Between the glue side and the air side of a valve, a 4 mm needle slides 5 mm up and down. Your part guides it there, keeps the lip seals at both ends in their seats, and centres three stacked blocks on each other.

Take the top of the lower block as zero. Its bore is 7, and the lower seal's back lies 11 below. Next comes a 4 mm plate with a 7.1 hole. The upper block again has a 7 bore, and its seal's back lies 5.5 above zero. Both 7 bores have a 0.5 mm chamfer at the mouth. Both seals have 7 mm outside diameter.

If a seal wears, glue or air must get out through a 1.5 mm weep hole in the plate, 2 above zero, before it reaches the other seal. The bush may end up turned to any angle. Glue is at 4 bar, air at up to 7. Yearly need: 400.

The two seals' backs are 16.5 mm apart, and the bush is 16.3 ±0.05 mm long. If the two bores' depths and the plate's thickness are each 0.05 mm out, the backs can come 0.15 mm nearer, to 16.35 mm. Through a bush of the full 16.5 mm the screws would then squeeze the seals; the longest bush allowed, 16.35 mm, just fits. With all errors the other way the play is 0.4 mm, which still keeps the seals in their seats. The outside is 6.94 mm, a close slide in the 7 mm bores. The bush sits 11 mm deep in the lower block and 1.3 mm in the upper one. The upper bore's chamfer takes 0.5 mm of that; the 0.8 mm left is enough to centre them while screws do the holding.

Acetal suits a dry needle: it slides without oil and does not score the ground steel. The 4.1 mm bore leaves 0.1 mm of play.

For the leak path, a 1.5 mm hole goes across the bush at the weep hole's height. A groove round the outside, 2 mm wide with a 5.5 mm root, joins it to the weep hole at any angle. That leaves a 0.7 mm wall under the groove, which carries no load to speak of. The bush is turned from rod, and only the cross hole needs a jig.

The part in FreeCAD (millimetres):

```python
"""Needle bush. Guides the needle on the dry side, keeps both seals in, and lines up the lower block, the plate and the upper block.

z points up. The lower block's top, the brief's zero, is at z = 38 (SEAL_PLATE_Z); the upper block starts at z = 42 (AIR_Z).
"""

import FreeCAD as App
import Part
from FreeCAD import Vector

UP = Vector(0, 0, 1)
RIGHT = Vector(1, 0, 0)
SEAL_PLATE_Z = 38
AIR_Z = 42
NEEDLE_D = 4
GLAND_D = 7
BUSH_Z, BUSH_GROOVE, WEEP_D = (27, 43.5), (5.5, 2), 1.5  # a bush stands between the glue's seal and the air's, and is vented
BUSH_PLAY = 0.2  # the bush ends so far short of the upper seal's back, lest the screws squeeze the seals; its length is 16.3 +-0.05
WEEP_Z = (SEAL_PLATE_Z + AIR_Z) / 2


def pair(half):
    return (-half, half)


def about(middle, pitch):
    return (middle - pitch / 2, middle + pitch / 2)


def rod(d, span, at=Vector(0, 0, 0), way=UP):
    return Part.makeCylinder(d / 2, span[1] - span[0], at + way * span[0], way)


(a, b), d, bore, (low, high) = BUSH_Z, GLAND_D - 0.06, NEEDLE_D + 0.1, about(WEEP_Z, BUSH_GROOVE[1])
p = rod(d, (a, low)).multiFuse([rod(BUSH_GROOVE[0], (low, high)), rod(d, (high, b - BUSH_PLAY))])
p = p.cut(rod(bore, (a - 1, b + 1)))
p = p.cut(rod(WEEP_D, pair(d), Vector(0, 0, WEEP_Z), RIGHT))

result = p.removeSplitter()
Part.show(result)
```
